A lab user removes the centrifuge's rotor for cleaning, and one central screw holds it down on the motor's tapered shaft. It is spun in with the fingers, then tightened to 10 Nm with an 8 mm hex key. That should press the rotor down with about 5 kN.

Take the top of the rotor's hub as datum. On it lies a spring washer, 10.5 mm inside, 23 mm outside and 2.5 mm thick when flat. Below, the hub has an 11 mm bore. The steel shaft ends 16 mm under the datum, with an M10 × 1.5 thread 24 mm deep.

Spilt samples and 70% ethanol reach the screw. We need 600 a year.

Fingers and a hex key both have to work on this screw, so it gets a large head, 28 mm across and 14 mm high, with an 8 mm socket. The head also covers the whole 23 mm washer.

I turn it from stainless 303, which cuts easily and needs no coating against spills and ethanol. At 10 Nm an M10 thread pulls with roughly 10 / (0.2 × 0.010) = 5,000 N. Over its 58 mm² that is 86 MPa, a modest load for this steel.

Under the head it is 34 mm long. Washer and hub take 18.5 mm of that, so 15.5 mm engages in the shaft, and the tip stays 8.5 mm off the bottom of the thread. The lowest 27 mm are threaded, and the tip is chamfered to find the hole.

The socket is broached 7 mm deep into a hole drilled 9 mm deep, which leaves room for the chips.

The part in OpenSCAD (millimetres):

```openscad
// Tie-down screw. Z = 0 is the underside of the head, which lies
// the washer's 2.5 above the top of the hub.

$fn = 96;

TIE_L = 34;
TIE_HEAD = 14;
TIE_HEAD_D = 28;

// across and depth, for a hex key of 8
TIE_SOCKET = [8, 7];
TIE_PILOT = [8.1, 9];

eps = 0.01;

r = TIE_HEAD_D / 2;
floor_z = TIE_HEAD - TIE_PILOT[1];

module hex_socket(across, depth) {
    translate([0, 0, -depth])
        cylinder(r = across / 2 / cos(30), h = depth + eps, $fn = 6);
}

difference() {
    rotate_extrude()
        polygon([
            [0, -TIE_L], [4, -TIE_L], [5, 1 - TIE_L], [5, 0],
            [r, 0], [r, TIE_HEAD - 1], [r - 1, TIE_HEAD],
            [TIE_PILOT[0] / 2, TIE_HEAD], [TIE_PILOT[0] / 2, floor_z],
            [0, floor_z - TIE_PILOT[0] / 2 * tan(20)]
        ]);
    translate([0, 0, TIE_HEAD])
        hex_socket(TIE_SOCKET[0], TIE_SOCKET[1]);
}
```
